Eighty of these sheets, in two cores of forty, carry the magnets of an eight-pole servo rotor that runs at up to 5,000 rpm and gives 3.82 N·m at peak. That makes four million a year.

All sizes are from the shaft's axis. The shaft's knurled seat is 14.04 mm in diameter. Each core carries eight arc magnets with an inner radius of 12.53 mm, each 40.5° wide and 2.2 mm thick at its edges, which are bonded on and must be spaced evenly without a fixture. Against each core's outer end lies a brass balance ring with eight 2.5 mm holes on a 21 mm circle, one in line with each magnet's middle, and the ring must sit flat.

Sheets of 0.5 mm M400-50A are stamped and stacked in the die. The bore is pierced first, and a pilot in it centres the sheet while the outline is cut, so the magnets' seat runs true to the shaft.

The outside is 25 mm, which leaves 0.03 mm for glue under the magnets. The 14 mm bore presses on the knurl, and the 5.5 mm of steel between carries the flux from pole to pole.

Eight ribs, 0.8 mm wide and 0.6 mm high, space the magnets. The gap between two magnets is 4.5°, or 0.98 mm at their seat, so each has about 0.09 mm of play a side. The ribs stay well below the 2.2 mm edges, so they short little flux.

Four dimples, 1 mm across and 0.25 mm high, lock the sheets. Were all sheets alike, they would also lock each core to the next one in the die. So in every fortieth sheet, the one at a core's outer end, the die punches them right through, as 1 mm holes. The next sheet's dimples still lock into these holes, 0.25 mm deep in the 0.5 mm sheet, and no dimple stands out of the core, so the ring lies flat. The holes lie on the 21 mm circle in line with the ring's own, which leave room for a burr. The model builds both sheets; its result is the dimpled one, 39 of every forty.

The model, in OpenSCAD:

```openscad
// Rotor lamination.

$fn = 192;
eps = 0.01;

SHEET = 0.5;
// half-sheared; they lock the sheets into a stack in the die
DIMPLE_D = 1;
DIMPLE_H = 0.25;
POLES = 8;
CORE_OD = 25;
CORE_BORE = 14;
RIB_W = 0.8;
RIB_H = 0.6;
BALANCE_PCD = 21;
CORE_DIMPLES = 4;  // in line with the balance ring's holes

module rib() {
    r = SHEET / 2;
    offset(r = r)
        offset(delta = -r)
            square([2 * RIB_H, RIB_W], center = true);
}

module blank() {
    difference() {
        union() {
            circle(d = CORE_OD);
            for (k = [0 : POLES - 1])
                rotate(180 / POLES + 360 / POLES * k)
                    translate([CORE_OD / 2, 0])
                        rib();
        }
        circle(d = CORE_BORE);
    }
}

module core_dimples(h) {
    for (k = [0 : CORE_DIMPLES - 1])
        rotate(360 / CORE_DIMPLES * k)
            translate([BALANCE_PCD / 2, 0, 0])
                cylinder(d = DIMPLE_D, h = h);
}

module dimpled() {
    difference() {
        linear_extrude(SHEET)
            children();
        translate([0, 0, -eps])
            core_dimples(DIMPLE_H + eps);
    }
    translate([0, 0, SHEET - eps])
        core_dimples(DIMPLE_H + eps);
}

// The other 39 sheets of a core; the one at its outer end is punched through,
// so that it doesn't lock to the next core
dimpled() blank();
```
